One of four legs under a studio cabinet; 8,000 a year.
- Datum: the vertical axis of the levelling foot, at the leg's lower end. "Inward" is towards the cabinet's middle, at 45° to its sides.
- Above: a flat steel mounting plate, 82 mm up. It is 82 mm long and 76 mm wide, centred 43 mm inward, with screw heads 10.5 mm across centred 28 mm to either side of the leg's middle plane.
- Below: the foot's 8 mm threaded stem enters up to 23.5 mm along the axis, through a steel nut block that is welded in the lower end.
- Load at the foot: 725 N upwards, with 300 N sideways from any direction, up to 33 mm below the leg's end.
- Floors are mopped; the leg is in view.

The leg has to reach 43 mm sideways within 82 mm of height, so it is a hollow tapered box that leans outwards. The outer wall leans 14° and the inner one 32°. The section grows from 25 × 22 mm at the tip to about 56 × 32 mm at the plate, where the bending is greatest.

The outer wall's lean is limited by the foot: fully screwed in, the stem clears it by 1.1 mm. The sides lean only 3.5°, which keeps 6.7 mm between leg and screw heads for the weld.

It is 1.5 mm DC01 sheet. At the plate the side force gives 300 × 115 = 34.5 N·m on a section modulus of about 2,800 mm³, or 12 MPa. The 725 N acts 36 mm outside the section's centre, which adds 26 N·m on about 3,900 mm³, or 7 MPa, and 3 MPa of direct compression. Together that is 22 MPa, or 25 MPa with the side force at its worst angle. Strength is not the limit.

At 8,000 a year a blanking die pays. The blank is folded round a tapered mandrel with one 1 mm inside radius, and the seam is welded down the inner face, out of sight. Powder coating follows.

The model, in FreeCAD:

```python
"""Leg."""

from math import hypot, radians, sin, tan
import FreeCAD as App
import Part
from FreeCAD import Vector

GROUND_GAP = 105
TIP_L = 25
TIP_W = 22
OUTER_LEAN, INNER_LEAN, SIDE_LEAN = 14, 32, 3.5
LEG_T, LEG_BEND_R = 1.5, 1
PLATE_T = 3
PAD_H = 9
HEX_H = 8
SKIRT_H = 3
FOOT_H = PAD_H + SKIRT_H + HEX_H
LEG_H = GROUND_GAP - PLATE_T - FOOT_H


def slope(angle):
    return tan(radians(angle))


def inside_leg(way, z, play=0):
    """(x, z) on the inside of the leg's outer (way 1) or inner (way -1) wall; the tip lies on z = 0."""
    lean = slope(OUTER_LEAN if way > 0 else INNER_LEAN)
    return way * (TIP_L / 2 - (LEG_T + play) * hypot(1, lean)) - z * lean, z


def prism(points, direction):
    return Part.Face(Part.makePolygon(points + points[:1])).extrude(direction)


def leg_mandrel():
    """The room inside the leg. It ends where the square-cut edges of the leaning walls reach tip and plate."""
    heel, shoulder = LEG_T * sin(radians(INNER_LEAN)), LEG_H - LEG_T * sin(radians(OUTER_LEAN))
    tip = TIP_W / 2 - LEG_T
    top = tip + LEG_H * slope(SIDE_LEAN)
    side = prism(
        [Vector(-LEG_H, y, z) for y, z in [(-tip, 0), (tip, 0), (top, LEG_H), (-top, LEG_H)]],
        Vector(2 * LEG_H, 0, 0),
    )
    profile = [inside_leg(-1, heel), inside_leg(1, 0), inside_leg(1, shoulder), inside_leg(-1, LEG_H)]
    room = prism([Vector(x, -TIP_W, z) for x, z in profile], Vector(0, 2 * TIP_W, 0)).common(side)
    return room.makeFillet(LEG_BEND_R, [e for e in room.Edges if e.Length > shoulder])


def thicken(face):
    """The sheet of thickness LEG_T on the outside of a flat wall or a bend, with square-cut edges."""
    if isinstance(face.Surface, Part.Plane):
        return face.extrude(face.normalAt(0, 0) * LEG_T)
    outside = face.makeOffsetShape(LEG_T, 1e-5, join=2).Faces[0]
    skin = [face, outside]
    for edge in face.Edges:
        middle = edge.CenterOfMass
        opposite = min(outside.Edges, key=lambda e: e.CenterOfMass.distanceToPoint(middle))
        skin.append(Part.makeRuledSurface(edge, opposite))
    sheet = Part.makeCompound(skin)
    sheet.sewShape()
    return Part.makeSolid(sheet.Shells[0])


walls = sorted(leg_mandrel().Faces, key=lambda f: f.CenterOfMass.z)[1:-1]
sheets = [thicken(f) for f in walls]
leg = sheets[0].multiFuse(sheets[1:]).removeSplitter()

result = leg
Part.show(result)
```
